- Brings three liquid tubes to 23 °C just before their nozzles. It rides on a moving arm, so weight counts.
- Datum: the nozzles' row (y = 0), the arm's middle (x = 0), the arm's top (z = 0).
- Arm: 28 mm wide, with 3.4 mm holes at x 4.5, y −85 and −165.
- Tubes: PFA, 4 mm outside, 3 mm bore, side by side. They need the stretch from y −70 to 0 to spread to their fittings.
- A sheet guard stands at x = 14 and roofs the space at z = 31. The other side is open.
- Water: up to 1 l/min at 1 bar, in and out by two hoses of 6.5 mm bore, both from the arm's root.
- One shot of up to 1.5 ml every 90 s.
- 200 a year.

I want metal between water and tubes, and few joints above a wafer. So the jacket is one aluminium block, 26 × 27 × 110 mm and about 180 g, milled and drilled.

Three 5.5 mm bores at 9 mm pitch take the tubes, loosely enough to thread them through. Above them run two 5 mm water drillings, 104 deep, with 5 mm of metal between. A cross drilling near the far end joins them, so water goes out and back and both hoses sit at the root end. Its mouth, on the open side, is closed by an M5 plug. The M6 ports stand 13 mm apart, enough for two hose barbs.

Two M3 threads from below fall between tube bores and stop 1.6 mm short of their depth. The block clears the guard's roof by 4 mm.

The tube inside holds 0.78 ml, less than a full shot, and the last 70 mm before the nozzles stay untempered. The temperature of the shots has to be tested.

The part in CadQuery (millimetres):

```python
"""Water jacket. Tempered water runs out and back above the three liquid tubes, which pass through it just before the nozzles."""

import cadquery as cq


def pair(half, centre=0):
    return (centre - half, centre + half)


def inset(span, by):
    return (span[0] + by, span[1] - by)


def row(count, pitch, centre=0):
    return [centre + (k - (count - 1) / 2) * pitch for k in range(count)]


PITCH = {2: 0.4, 3: 0.5, 4: 0.7, 5: 0.8, 6: 1}
AIR_PORT, LIQUID_PORT, PORT_DEPTH = 5, 6, 7  # M5 and M6
PASSAGE_D = AIR_PORT - PITCH[AIR_PORT]
JACKET_Y, JACKET_HALF, JACKET_H = (-180, -70), 13, 27  # before the nozzle head
JACKET_PORTS = [(x, 19) for x in pair(6.5)]  # x, z
JACKET_TUBES = [(x, 9) for x in row(3, 9)]  # x, z
JACKET_SCREWS = [(4.5, y) for y in inset(JACKET_Y, 15)]  # x, y
JACKET_PLUG = (JACKET_Y[1] - 10, JACKET_PORTS[0][1])  # y, z
JACKET_TUBE_BORE, JACKET_RUN = 5.5, JACKET_Y[1] - JACKET_Y[0] - 6

length = JACKET_Y[1] - JACKET_Y[0]
back = cq.Workplane("XZ", origin=(0, JACKET_Y[0], 0))
side = cq.Workplane("YZ", origin=(-JACKET_HALF, 0, 0))
bottom = cq.Workplane("XY")

jacket = (
    cq.Workplane("XY", origin=(0, JACKET_Y[0], 0))
    .box(2 * JACKET_HALF, length, JACKET_H, centered=(True, False, False))
    # liquid tubes and water runs, along +y
    .copyWorkplane(back)
    .pushPoints(JACKET_TUBES)
    .circle(JACKET_TUBE_BORE / 2)
    .cutBlind(-length)
    .pushPoints(JACKET_PORTS)
    .circle((LIQUID_PORT - PITCH[LIQUID_PORT]) / 2)
    .cutBlind(-JACKET_RUN)
    .pushPoints(JACKET_PORTS)
    .circle(LIQUID_PORT / 2)
    .cutBlind(-PORT_DEPTH)
    # plugged cross passage, along +x
    .copyWorkplane(side)
    .pushPoints([JACKET_PLUG])
    .circle(PASSAGE_D / 2)
    .cutBlind(JACKET_HALF + 6)
    .pushPoints([JACKET_PLUG])
    .circle(AIR_PORT / 2)
    .cutBlind(6)
    # screw holes from below
    .copyWorkplane(bottom)
    .pushPoints(JACKET_SCREWS)
    .circle(3 / 2)
    .cutBlind(4.6)
)

result = jacket
```
